A robotic mower carries a small circuit board in a tray at its nose. This part closes the tray for life; nobody will open it again. 15,000 a year.

Datum: the tray's rim is z = 0, over the middle of the board.
- The tray is clear polycarbonate, 36 x 246 mm outside. Its opening is 32 x 242 with 3 mm corners.
- The board's top lies at z = -2.6. Four pegs, up to 3.1 mm thick, pass through it at (-9, ±96) and (9, ±24) and end at z = -1. They only locate it, so this part must hold it down.
- Screw heads on the moving bumper pass at z = +3.
- Sensors on the board read the bumper's magnets through this part, and a lamp shines out through it.
- Rain and dew must stay out.

The lamp asks for a clear part, the sensors for a non-magnetic one, and a joint that is never opened can be welded. So I mould it in the tray's own polycarbonate, which welds to itself without a seal or screws.

The plate follows the tray's outside, 36 x 246 mm. At 2 mm thick it leaves 0.9 mm under the passing screw heads, once the weld's film has lifted it by up to 0.08 mm. A lip 1.2 mm high and 1.2 thick enters the opening with 0.1 mm a side, and centres the cover while it is welded.

Ultrasound melts a flat plate on the tray's flat rim only in patches, which can let rain in. So the plate's underside has a pointed ridge all round, 0.5 mm high and 0.6 wide at its root, over the middle of the tray's 2 mm rim. The ridge melts first and closes the joint, as a film of at most 0.08 mm over the rim. Until then it holds the plate 0.5 mm up, and the lip still reaches 0.7 mm into the opening.

Four round stubs, 6 mm across, reach down 2.6 mm to the board's face and keep it on its seats, with no more play than the weld's film. Each is hollow, with a 3.4 mm bore, because the pegs stand up through the board at the same places. The bores run up to the plate, so the pegs' ends stay 1 mm clear and cannot hold the cover off its weld.

CAD program (build123d, mm):

```python
"""Sensor cover. Its underside lies on z = 0; a lip centres it for welding, and four stubs hold the board down."""

import math
from build123d import *

DRAFT = 1
SMALL_CLEAR = 3.2
FRONT_BOARD = (30, 240)
FRONT_BOARD_AT = (-518, 0, 191.8)
FRONT_PEGS = [(-9, 96), (9, 24)]
SENSOR_TOP = 196
SENSOR_WALL = 2
BOARD_T, BOARD_R = 1.6, 2


def both(points):
    """Each point with its mirror image across the middle plane."""
    return [(p[0], side * p[1], *p[2:]) for p in points for side in (-1, 1)]


def slope(degrees):
    return math.tan(math.radians(degrees))


def rounded_wire(x0, x1, y0, y1, z, r):
    wire = Wire.make_polygon([(x0, y0, z), (x1, y0, z), (x1, y1, z), (x0, y1, z)])
    return wire.fillet_2d(r, wire.vertices()) if r > 0 else wire


def block(x0, x1, y0, y1, z0, z1, r=0, draft=DRAFT):
    """A block of these sizes at z0, with corners of radius r, that narrows by its draft toward z1."""
    (x0, x1), (y0, y1), d = sorted((x0, x1)), sorted((y0, y1)), abs(z1 - z0) * slope(draft)
    if not r and not d:
        return Solid.make_box(x1 - x0, y1 - y0, abs(z1 - z0), Plane((x0, y0, min(z0, z1))))
    return Solid.make_loft([rounded_wire(x0, x1, y0, y1, z0, r), rounded_wire(x0 + d, x1 - d, y0 + d, y1 - d, z1, r and max(r - d, 0.3))], ruled=True)


def peg(x, y, z0, z1, d, draft=DRAFT):
    """An upright round of diameter d at z0, that narrows by its draft toward z1."""
    base, high = Plane((x, y, z0), x_dir=(1, 0, 0), z_dir=(0, 0, z1 - z0)), abs(z1 - z0)
    return Solid.make_cone(d / 2, d / 2 - high * slope(draft), high, base) if draft else Solid.make_cylinder(d / 2, high, base)


def hole(x, y, z0, z1, d):
    return peg(x, y, z0, z1, d, 0)


def sensor_room(z0, z1, grow=0, draft=0):
    """The plan of the room round the front board."""
    x, y = [size / 2 + 1 + grow for size in FRONT_BOARD]
    return block(-x, x, -y, y, z0, z1, BOARD_R + 1 + grow, draft)


with BuildPart() as part:
    add([sensor_room(0, SENSOR_WALL, SENSOR_WALL), sensor_room(0, -1.2, -0.1) - sensor_room(1, -2, -1.3)])
    add(sensor_room(0, -0.5, SENSOR_WALL / 2 + 0.3, 30) - sensor_room(0, -0.5, SENSOR_WALL / 2 - 0.3, -30))  # a pointed ridge over the middle of the tray's rim, which melts first
    add([hole(x, y, 0, FRONT_BOARD_AT[2] + BOARD_T - SENSOR_TOP, 6) - hole(x, y, 0, -4, SMALL_CLEAR + 0.2) for x, y in both(FRONT_PEGS)])

result = part.part
```
